- Closes the dry side of an oil-filled sensor and carries the fitting for its tube.
- Datum: sensor axis; joint plane of the two halves at z = 0, dry side up.
- Wet half: 32 mm outside, flat rim from 27 mm outward, floor at z = -2.85 inside. The joint is oil-tight.
- Tube fitting: 7 mm flange on top, 3 mm spigot through the centre, joined oil-tight.
- A rubber grommet grips the 32 mm rim.
- Oil space between the halves: about 1 cm³, open from centre to rim.
- Pressure: up to 2 bar. Each 1 mm³ of bulging costs 1 K of reading.
- Temperature up to 100 °C; damp air outside.
- 300,000 needed each year.

Bulging is the main risk. A flat 0.5 mm disc clamped at a radius of 14.5 mm would rise about 0.06 mm at 2 bar and swallow some 14 mm³, which is 14 K. So I press rings into the sheet: a groove at a radius of 9.2 mm and a ridge at 12.5 mm. They make it much stiffer in bending than a flat disc of the same sheet.

The groove's underside stops 1.2 mm above the wet half's floor, so oil passes freely. The ridge stands 1.3 mm above the joint plane.

The centre is a raised flat about 9 mm across, which seats the 7 mm flange. Its 3.1 mm hole leaves 0.05 mm all round the spigot for the braze. Outside the ridge, a flat 1.5 mm wide lies on the wet half's rim for welding.

Stainless 304 suits both joints. The piece is blanked, pressed and pierced.

The part in CadQuery (millimetres):

```python
"""Sensor back."""

import math

import cadquery as cq

PLAY = 0.1
SENSOR_D = 32
SHELL_T = 0.5
SHELL_BEND = 0.6
BACK_RINGS = [(0, 0.3), (4.6, 0.3), (7.2, -0.3), (9.2, -1.7), (10.3, -0.4), (11.3, -0.3), (12.5, 1.4), (14.2, SHELL_T / 2), (SENSOR_D / 2, SHELL_T / 2)]
NIPPLE_SPIGOT = 3


def sheet_side(points, offset, radius):
    """The start, the bends (start, middle, end of each arc) and the end of one side of the sheet."""
    bends = []
    for a, b, c in zip(points, points[1:], points[2:]):
        a, b, c = cq.Vector(*a), cq.Vector(*b), cq.Vector(*c)
        u, v = (b - a).normalized(), (c - b).normalized()
        turn = math.copysign(1, u.cross(v).z)  # 1 bends up, -1 bends down
        setback = radius * math.tan(u.getAngle(v) / 2)
        to_start = cq.Vector(u.y, -u.x) * turn
        to_end = cq.Vector(v.y, -v.x) * turn
        centre = b - u * setback - to_start * radius
        to_middle = (b - centre).normalized()
        r = radius - turn * offset
        bends.append([(centre + d * r).toTuple()[:2] for d in (to_start, to_middle, to_end)])
    # the sheet is level at both ends
    (x0, y0), (x1, y1) = points[0], points[-1]
    return (x0, y0 + offset), bends, (x1, y1 + offset)


def sheet_section(points, thickness, radius):
    """The section of bent sheet whose middle runs through the points."""
    middle_radius = radius + thickness / 2
    top_start, top_bends, top_end = sheet_side(points, thickness / 2, middle_radius)
    low_start, low_bends, low_end = sheet_side(points, -thickness / 2, middle_radius)

    section = cq.Workplane("XZ").moveTo(*top_start)
    for start, middle, end in top_bends:
        section = section.lineTo(*start).threePointArc(middle, end)
    section = section.lineTo(*top_end).lineTo(*low_end)
    for start, middle, end in reversed(low_bends):
        section = section.lineTo(*end).threePointArc(middle, start)
    return section.lineTo(*low_start).close()


points = BACK_RINGS
thickness = SHELL_T
radius = SHELL_BEND
hole = NIPPLE_SPIGOT + PLAY

piece = sheet_section(points, thickness, radius).revolve(360, (0, 0), (0, 1))
piece = piece.cut(cq.Workplane("XY").circle(hole / 2).extrude(2 * thickness, both=True))

result = piece
```
